- Datum (x, z) in mm: x rearward from the toy's base centre, z from floor; "out" from the centre plane.
- Job: right half of a toy dinosaur's hollow head, above a separate jaw.
- Left half: seam tongue 0.65 × 0.8; receives 2 mm screws from the right at (−12.7, 78.6), (−39.8, 82).
- Jaw: rim z 77, rising from x −23 to (−19.5, 80.5); 1.8 fin on the front screw; rear lip 1.2 thick, 32° slope, ending at (−14.1, 73.1); tooth x −23.3 to −22.3, 5.6 to 8.6 out, top z 79.
- Body collar: 8.2 square hole at x −9.3, z 67.5 to 69. Seven 0.6 wires pass.
- Eye: 19 round at (−27, 89.3), cut by radius 34.4 about (−14.7, 60.7); flanges 1 wider, 2 deep, seat 12.4 out, turned 8° forward.
- Crown dome: 4.6, flange 6.4 × 1, at (−27.8, 97.9), leaning 18° forward.
- Board: 1 thick, underside z 83.6; ear x −14.4 to −9.6, 12.5 out.
- Cheek disc: 15.6, over the rear screw.
- 200,000 a year; falls of 0.75 m.

The head holds its dome, board and jaw between two halves, so I give each of them a seat that closes with the seam. White ABS is moulded in a tool that opens sideways, with walls of 1.5 mm.

The eye's pocket leaves 0.15 mm round the flanges, which are put in from inside and can't be pulled out. A grooved boss traps the dome, and a slot takes the board's ear. The jaw's rear lip lies in a groove with 1 mm walls and 0.1 mm of play, and a pocket takes its tooth. The front screw clamps its fin, so the jaw needs no screw of its own.

The neck is 8 mm square, which stops the head from turning in the collar. A flange of 12.6 mm under the collar keeps it from being pulled out. The cut for the jaw trims this flange to 4.4 mm ahead of the neck's axis, so it holds at the sides and behind, and hardly in front. Its 5 mm bore passes the seven wires side by side, 4.3 mm in all. The rear screw's 4.2 mm well lies under the cheek disc. Brow, crown fins and fangs are raised on the outer skin.

The model, in CadQuery:

```python
"""Right head shell."""

import math
import cadquery as cq

WALL = 1.5
DRAFT = 1.0
PLAY = 0.1
LIP_WIDTH, LIP_HEIGHT = 0.65, 0.8  # tongue along the seam
CLEAR_D, WELL_D, TUBE_D, WELL_FLOOR = 2.2, 4.2, 6.2, 1.3  # for TAPPING 2 screws
NECK_X = -9.3
COLLAR_TOP = 69
NECK_HALF, NECK_FLANGE, NECK_FLANGE_THICK, NECK_BORE = 4, 6.3, 1.7, 5
HEAD = [  # x, top, half width
    (-44.3, 86, 8.3), (-43.7, 87.7, 9.4), (-42, 89.4, 10.6), (-39, 91.7, 12.2), (-36.5, 93.5, 13.3), (-31.5, 96.8, 14.1), (-28, 98.2, 14.6),
    (-24, 99.5, 15.1), (-18, 100.8, 15.5), (-11, 101.6, 15.5), (-6, 100.2, 14.8), (-2, 97.3, 13.2), (1.5, 93, 10.9), (4.2, 88.8, 8.2), (5.8, 85, 5)]
HEAD_WIDEST_Z, HEAD_FULLNESS = 79, 4
MOUTH_Z, MOUTH_CORNER = 77, [(-23, 77), (-19.5, 80.5)]
NAPE = [(-6, 71.2), (-1.8, 77.3), (6, 92.5)]
CHEEK, CHEEK_D, CHEEK_OUT = (-12.7, 78.6), 15.6, 16
BROW = [  # x, bottom, top, height over the skin
    (-40.2, 86.7, 87.9, -0.2), (-39, 86.5, 89.6, 0.6), (-37, 86.4, 91.8, 1.1), (-33, 86.3, 95.2, 1.4), (-28, 86.3, 97.8, 1.4), (-23, 86.3, 99.4, 1.4),
    (-18.5, 86.8, 100.2, 1.4), (-15.5, 88.4, 99.8, 1.4), (-13.4, 90.6, 98.2, 1.2), (-12.4, 92.6, 96.4, 0.7), (-12, 93.8, 95.2, -0.2)]
CRESTS = [[(-41, 88.6), (-31.3, 95.6), (-31.8, 97.9), (-34.9, 97.9)], [(-24.4, 98.5), (-17.2, 99.7), (-19.8, 102), (-24, 102)]]
CREST_OUT = 1.8
FANGS, FANG_RISE = [(-34.2, 4.4, 4), (-30.4, 2.9, 2.4), (-27.8, 1.6, 1.3)], 0.12  # x, width and height; how far they stand out, to their height
EYE, EYE_D, LID, LID_R = (-27, 89.3), 19, (-14.7, 60.7), 34.4
EYE_SEAT_OUT, EYE_TOE_IN, EYE_FLANGE = 12.4, 8, 1
DOME, DOME_TILT, DOME_D, DOME_FLANGE_D, DOME_SINK = (-27.8, 97.9), 18, 4.6, 6.4, 1.3
SNOUT_SCREW = (-39.8, 82)
JAW_FIN = 1.8
JAW_RIB_X, JAW_TOOTH = (-23.3, -22.3), (5.6, 8.6, 79)  # a tooth on each side keys the jaw's rear into the head: from, to and top
JAW_TOP = [(-44.8, 9.7), (-36.8, 13.8), (-23, 15.8)]  # x, out
JAW_BOTTOM = 67.2
JAW_REAR_RISE = 32
JAW_SOLE_BACK = 0.6
JAW_LIP, JAW_LIP_THICK, GROOVE_WALL = (6.8, 9.8, 10.2), 1.2, 1  # root, shoulder and nose, up the floor's slope
BOARD_THICK = 1
HEAD_BOARD_Z = 83.6
HEAD_BOARD_EAR = (-14.4, -9.6, 12.5)


def spot(centre, out):
    return cq.Vector(centre[0], -out, centre[1])


def slope(angle):
    return math.tan(math.radians(angle))


def polar(centre, radius, angle):
    return centre[0] + radius * math.cos(math.radians(angle)), centre[1] + radius * math.sin(math.radians(angle))


def corners(x0, x1, z0, z1):
    return [(x0, z0), (x1, z0), (x1, z1), (x0, z1)]


def inward(points, by):
    """The polygon with every edge moved in."""
    ring = [cq.Vector(p[0], p[1], 0) for p in points]
    turn = math.copysign(1, sum(a.cross(b).z for a, b in zip(ring, ring[1:] + ring[:1])))
    normals = [cq.Vector(0, 0, turn).cross(b - a).normalized() for a, b in zip(ring, ring[1:] + ring[:1])]
    moved = [p + (m + n) * (by / (1 + m.dot(n))) for p, m, n in zip(ring, normals[-1:] + normals, normals)]
    return [(p.x, p.y) for p in moved]


def outline(points, radius=0.0):
    """A closed wire in XY through the points; a third number rounds that corner, and radius all others."""
    ring, turns = [cq.Vector(p[0], p[1], 0) for p in points], []
    for before, p, after, given in zip(ring[-1:] + ring, ring, ring[1:] + ring[:1], points):
        r, a, b = given[2] if len(given) > 2 else radius, (before - p).normalized(), (after - p).normalized()
        half = a.getAngle(b) / 2
        reach = r / math.tan(half)
        turns.append([p + a * reach, p + (a + b).normalized() * (r / math.sin(half) - r), p + b * reach] if r else [p])
    edges = []
    for turn, following in zip(turns, turns[1:] + turns[:1]):
        edges += [cq.Edge.makeThreePointArc(*turn)] if len(turn) > 1 else []
        edges.append(cq.Edge.makeLine(turn[-1], following[0]))
    return cq.Wire.assembleEdges(edges)


def prism(points, start, end, draft=DRAFT, radius=0.0):
    """A drafted prism: the outline is true at end, and grows toward start."""
    grown = inward(points, -abs(end - start) * slope(draft))
    sections = [(grown, start), (points, end)]
    return cq.Solid.makeLoft([outline(ring, radius).moved(cq.Plane.named("XZ", (0, -out, 0)).location) for ring, out in sections], True)


def barrel(centre, d, start, end, draft=DRAFT):
    """A drafted round: d is true at end, and grows toward start."""
    base = cq.Plane(spot(centre, start), (1, 0, 0), (0, math.copysign(1, start - end), 0))
    length = abs(end - start)
    solid = cq.Solid.makeCone(d / 2 + length * slope(draft), d / 2, length) if draft else cq.Solid.makeCylinder(d / 2, length)
    return solid.moved(base.location)


def turned(profile, plane):
    """The profile (radius, height, and a corner radius where it has one) revolved about the plane's normal."""
    section = outline(profile).moved(cq.Plane.named("XZ").location)
    return cq.Solid.revolve(section, [], 360, cq.Vector(0, 0, 0), cq.Vector(0, 0, 1)).moved(plane.location)


def softened(solid, radius):
    """The solid with the edges of its outermost face rounded."""
    return cq.Workplane(obj=solid).faces("<Y").edges().fillet(radius)


def single(shape):
    return max(shape.Solids(), key=lambda s: s.Volume())


def smooth(rows, x):
    """The row at x, on curves that pass through the given rows and never overshoot them."""
    k = min(max(sum(r[0] <= x for r in rows) - 1, 0), len(rows) - 2)
    rate = lambda i: [(v - u) / (rows[i + 1][0] - rows[i][0]) for u, v in zip(rows[i], rows[i + 1])]
    lean = lambda i: [2 * p * q / (p + q) if p * q > 0 else 0 for p, q in zip(rate(max(i - 1, 0)), rate(min(i, len(rows) - 2)))]
    h = rows[k + 1][0] - rows[k][0]
    t = (x - rows[k][0]) / h
    return [(1 + 2 * t) * (1 - t) ** 2 * a + t * (1 - t) ** 2 * h * p + t * t * (3 - 2 * t) * b + t * t * (t - 1) * h * q
            for a, b, p, q in zip(rows[k], rows[k + 1], lean(k), lean(k + 1))]


def sunk(rows, x, inset):
    """The row at x, a wall's thickness under the skin."""
    near = [(smooth(rows, x + inset * k / 12), inset * math.sqrt(1 - (k / 12) ** 2)) for k in range(-12, 13)]
    return x, max(r[1] + w for r, w in near), min(r[2] - w for r, w in near), min(r[3] - w for r, w in near)


def evenly(fine, count):
    """So many rows at even steps along the fine ones: a loft or spline through uneven ones bulges."""
    run = [0]
    for a, b in zip(fine, fine[1:]):
        run.append(run[-1] + math.dist(a, b))
    rows, i = [], 1
    for k in range(count):
        s = run[-1] * k / (count - 1)
        while i < len(fine) - 1 and run[i] <= s:
            i += 1
        rows.append(tuple(u + (v - u) * (s - run[i - 1]) / (run[i] - run[i - 1]) for u, v in zip(fine[i - 1], fine[i])))
    return rows


def arch(fullness):
    """Points (along, rise) of a half oval: fullness 2 is an ellipse, 6 nearly square."""
    turns = [k * math.pi / 400 for k in range(1, 400)]
    return [(1, 0), *((math.copysign(abs(math.cos(t)) ** (2 / fullness), math.cos(t)), math.sin(t) ** (2 / fullness)) for t in turns), (-1, 0)]


def half_section(row, fullness, rake):
    """The left half of a section, from just past the centre plane; rake tilts it, for draft on the ends."""
    x, bottom, top, width = row
    past, half = 0.4, (top - bottom) / 2
    lean = min(slope(2) * width, 0.3 * half)
    points = evenly([(x + rake * width * r, past - (width + past) * r, bottom + half + (half - lean * r) * s) for s, r in arch(fullness)], 15)
    ways = [cq.Vector(way * rake * width, -way * (width + past), -lean).normalized() * math.dist(*points[:2]) for way in (1, -1)]
    points = [cq.Vector(*p) for p in points]
    curve = cq.Edge.makeSpline(points, tangents=ways, parameters=list(range(15)), scale=False)
    return cq.Wire.assembleEdges([curve, cq.Edge.makeLine(points[-1], points[0])])


def sculpted(rows, fullness, inset=0.0, count=26):
    """The left half of a smooth body along x through rows (x, bottom, top, half width), or the room that far under its skin."""
    first, last = rows[0][0] + inset, rows[-1][0] - inset
    fine = [sunk(rows, first + (last - first) * k / 300, inset) for k in range(301)]
    rows = evenly([r for r in fine if r[3] > 0.9 and r[2] - r[1] > 1.8], count)
    return cq.Solid.makeLoft([half_section(row, fullness, slope(2) * (1 - 2 * k / (count - 1))) for k, row in enumerate(rows)])


def left_of_centre(shape):
    box = cq.Solid.makeBox(200, 60, 200, cq.Vector(-100, -60, -50))
    return single(cq.Workplane(obj=shape).intersect(box).val())


def seam_band(room, width, start, end, past):
    """A band along the seam that reaches from the room into the wall."""
    edge = max(cq.Workplane(obj=left_of_centre(room)).faces(">Y").vals(), key=lambda f: f.Area()).outerWire()

    def traced(e):
        n = 4 + round(1.5 * e.Length())
        return cq.Edge.makeSpline(e.positions([k / n for k in range(n + 1)]))

    def beside(by):
        edges = [e for wire in edge.offset2D(by) for e in wire.Edges()]
        return cq.Wire.assembleEdges([traced(e) if e.geomType() == "OFFSET" else e for e in edges])

    band = cq.Solid.extrudeLinear(beside(width), [beside(-past)], cq.Vector(0, start - end, 0))
    return band.translate(cq.Vector(0, -start, 0))


def screw_seat(centre, gap=0.0):
    """What stands in the shell's room for one screw, and the holes in it. The screw comes from the right and bites on the left."""
    well = barrel(centre, WELL_D, 30, gap + WELL_FLOOR, 0.6)
    return barrel(centre, TUBE_D, 30, gap or -1, 0.6), [well, barrel(centre, CLEAR_D, -1, 5, 0)]


def head_rows():
    return [(x, 2 * HEAD_WIDEST_Z - top, top, width) for x, top, width in HEAD]


def head_out(x, z):
    """How far out the head's skin lies."""
    _, top, width = smooth(HEAD, x)
    return width * max(1 - abs((z - HEAD_WIDEST_Z) / (top - slope(1.5) * width - HEAD_WIDEST_Z)) ** HEAD_FULLNESS, 0.01) ** (1 / HEAD_FULLNESS)


def jaw_lip(grow):
    """What lies that far round the lip at the rear of the jaw, seen from the side."""
    (root, shoulder, nose), foot = JAW_LIP, (JAW_TOP[-1][0] + JAW_SOLE_BACK, JAW_BOTTOM)
    section = [(root, 0), (shoulder, 0), (nose, JAW_LIP_THICK / 2), (shoulder, JAW_LIP_THICK), (root, JAW_LIP_THICK)]
    return inward([polar(polar(foot, along, JAW_REAR_RISE), up, JAW_REAR_RISE + 90) for along, up in section], -grow)


def mouth_opening():
    """What the jaw takes of the head, with the groove for its lip."""
    back = CHEEK[0] - 1
    notch = prism([(-50, 50), (back, 50), (back, MOUTH_CORNER[1][1]), *MOUTH_CORNER[::-1], (-50, MOUTH_Z)], 20, -2, 0.6)
    opening = (
        cq.Workplane(obj=notch)
        .cut(barrel(CHEEK, CHEEK_D - 0.6, -3, 21, 0.6))
        .union(prism(jaw_lip(PLAY), 20, -2, 0.6))
    )
    return single(opening.val())


def head_form(inset):
    """The left half of the head's skin, or what lies that far under it; the mouth is still shut."""
    front = CHEEK[0] - CHEEK_D / 2
    limit = [(-50, 70), (front - 1.5, 70), (front - 1.5, CHEEK[1] - 1), (CHEEK[0], CHEEK[1] - 1), (CHEEK[0], NAPE[0][1]), *NAPE, (NAPE[-1][0], 110), (-50, 110)]
    form = (
        cq.Workplane(obj=sculpted(head_rows(), HEAD_FULLNESS, inset))
        .intersect(prism(inward(limit, inset), -1, 18))
        .union(barrel(CHEEK, CHEEK_D - 0.5 - 2 * inset, -1, CHEEK_OUT - inset, 0.6))
    )
    return single(form.val())


def brow():
    """A pad that follows the skin round the top of the eye."""
    sections = []
    for x, bottom, top, height in evenly([smooth(BROW, BROW[0][0] + (BROW[-1][0] - BROW[0][0]) * k / 300) for k in range(301)], 26):
        level = lambda s: (top + bottom) / 2 + s * (top - bottom) / 2
        points = evenly([(x, 0.7 - head_out(x, level(s) - 0.7 * height * r * max(s, 0)) - (height + 0.7) * r, level(s)) for s, r in arch(4)], 17)
        points = [cq.Vector(*p) for p in points]
        crown = cq.Edge.makeSpline(points, parameters=list(range(17)))
        back = cq.Wire.makePolygon([points[-1], cq.Vector(x, -2, bottom - 0.2), cq.Vector(x, -2, top - 0.2), points[0]])
        sections.append(cq.Wire.assembleEdges([crown, *back.Edges()]))
    return cq.Solid.makeLoft(sections)


def eye_plane():
    """The lens's seat."""
    return cq.Plane(spot(EYE, EYE_SEAT_OUT), (1, -slope(EYE_TOE_IN), 0), (-slope(EYE_TOE_IN), -1, 0))


def eye_slab(grow, low, high):
    """The eye's outline, grown, between two heights over the seat."""
    slab = (
        cq.Workplane(obj=barrel(EYE, EYE_D + 2 * grow, 0, 24, 0))
        .intersect(barrel(LID, 2 * (LID_R + grow), 0, 24, 0))
        .intersect(cq.Solid.makeBox(60, 60, high - low, cq.Vector(-30, -30, low)).moved(eye_plane().location))
    )
    return single(slab.val())


def fang(x, width, height):
    """A low pad with bevelled sides, on a plane that touches the cheek."""
    front, rear = (spot((at, MOUTH_Z), smooth(HEAD, at)[2]) for at in (x - width / 2, x + width / 2))
    cheek, rise = cq.Plane((front + rear) * 0.5, rear - front, (rear - front).cross(cq.Vector(0, 0, 1))), FANG_RISE * height + 0.1
    shape = [(-width / 2 * (1 + 1.5 / height), -1.5), (width / 2 * (1 + 1.5 / height), -1.5), (0, height)]
    return cq.Solid.makeLoft(
        [outline(inward(shape, 0.8 * up), 0.15).moved(cheek.location * cq.Location(cq.Vector(0, 0, up))) for up in (-0.3, rise)], True)


def head_skin():
    skin = cq.Workplane(obj=head_form(0)).union(brow())
    for crest in CRESTS:
        skin = skin.union(softened(prism(crest, -1, CREST_OUT, 4, 1.0), 0.6))
    for x, width, height in FANGS:
        skin = skin.union(fang(x, width, height))
    return single(skin.val())


def dome_plane():
    return cq.Plane(spot(DOME, 0), (0, 1, 0), (-slope(DOME_TILT), 0, 1))


def seam_groove(room):
    return seam_band(room, LIP_WIDTH + PLAY, LIP_HEIGHT + PLAY, -1, 0.15)


def eye_pocket():
    return eye_slab(EYE_FLANGE + 1.5 * PLAY, -4, 0.03)


def tooth_pocket():
    return prism(corners(JAW_RIB_X[0] - 1.2, JAW_RIB_X[1] + 1.6, MOUTH_Z - 1, JAW_TOOTH[2] + 1), -2, JAW_TOOTH[1] + 1.5 * PLAY, 0.6)


def button_seat(plane, d):
    """A boss behind the seam, and the hole with a groove in it that traps a flanged button."""
    r, flange = d / 2 + PLAY, d / 2 + (DOME_FLANGE_D - DOME_D) / 2 + PLAY
    top, bottom = 0.05 - DOME_SINK, -1.1 - DOME_SINK
    pad = [plane.toWorldCoords((0, along, up)) for along, up in corners(-flange - 0.9, flange + 0.9, bottom - 0.9, 2)]
    boss = prism([(p.x, p.z) for p in pad], 18, -1)
    return boss, turned([(0, bottom - 1), (r, bottom - 1), (r, bottom), (flange, bottom), (flange, top), (r, top), (r, 3), (0, 3)], plane)


def head_screws():
    return [(CHEEK, 0), (SNOUT_SCREW, JAW_FIN / 2)]


def neck_bottom():
    return COLLAR_TOP - WALL - PLAY - NECK_FLANGE_THICK


def neck_plane(z):
    return cq.Plane((NECK_X, 0, z), (0, 1, 0), (0, 0, 1))


def neck_bore():
    return cq.Solid.makeCylinder(NECK_BORE / 2, CHEEK[1] - 4 - neck_bottom() + 1).moved(neck_plane(neck_bottom() - 1).location)


def head_shell():
    """The right half, drawn on the left."""
    seats = [screw_seat(centre, gap) for centre, gap in head_screws()]
    dome_boss, dome_hole = button_seat(dome_plane(), DOME_D)
    x0, x1, ear_out = HEAD_BOARD_EAR
    slot = corners(x0 - PLAY, x1 + PLAY, HEAD_BOARD_Z - 0.05, HEAD_BOARD_Z + BOARD_THICK + 0.15)
    standing = [boss for boss, _ in seats] + [dome_boss, eye_slab(EYE_FLANGE + 1.1, -1, 6), prism(inward(slot, -1), 17, ear_out - 2.5, 0.6)]
    standing += [prism(corners(HEAD[0][0], SNOUT_SCREW[0], SNOUT_SCREW[1] - 1.6, SNOUT_SCREW[1] + 1.6), 14, JAW_FIN / 2 + 0.2, 0.6)]
    standing += [prism(jaw_lip(PLAY + GROOVE_WALL), 17, -1, 0.6, GROOVE_WALL)]
    inside = head_form(WALL)
    room = single(inside.cut(*standing))

    collar = turned([(0, COLLAR_TOP + 0.05), (6, COLLAR_TOP + 0.25, 0.5), (6, 73), (0, 73)], neck_plane(0))
    neck = prism(corners(NECK_X - NECK_HALF, NECK_X + NECK_HALF, neck_bottom() + 0.5, COLLAR_TOP + 1), -1, NECK_HALF)
    flange = cq.Workplane(
        obj=prism(corners(NECK_X - 8, NECK_X + 8, neck_bottom() + 0.12, neck_bottom() + NECK_FLANGE_THICK - 0.07), -1, 7)
    ).intersect(cq.Solid.makeCylinder(NECK_FLANGE, 5).moved(neck_plane(neck_bottom() - 1).location))
    body = cq.Workplane(obj=head_skin()).union(collar).union(neck).union(flange).cut(room)

    shell = (
        cq.Workplane(obj=left_of_centre(body.val()))
        .cut(seam_groove(inside))
        .cut(cq.Workplane().newObject([hole for _, holes in seats for hole in holes]))
        .cut(cq.Workplane().newObject([mouth_opening(), neck_bore(), dome_hole]))
        .cut(prism(slot, ear_out - 3, ear_out + PLAY, 0.6))
        .cut(cq.Workplane().newObject([eye_slab(PLAY, -1, 8), eye_pocket(), tooth_pocket()]))
    )
    return single(shell.val())


def make_right_head_shell():
    return cq.Workplane(obj=head_shell()).mirror("XZ")


result = make_right_head_shell()
```
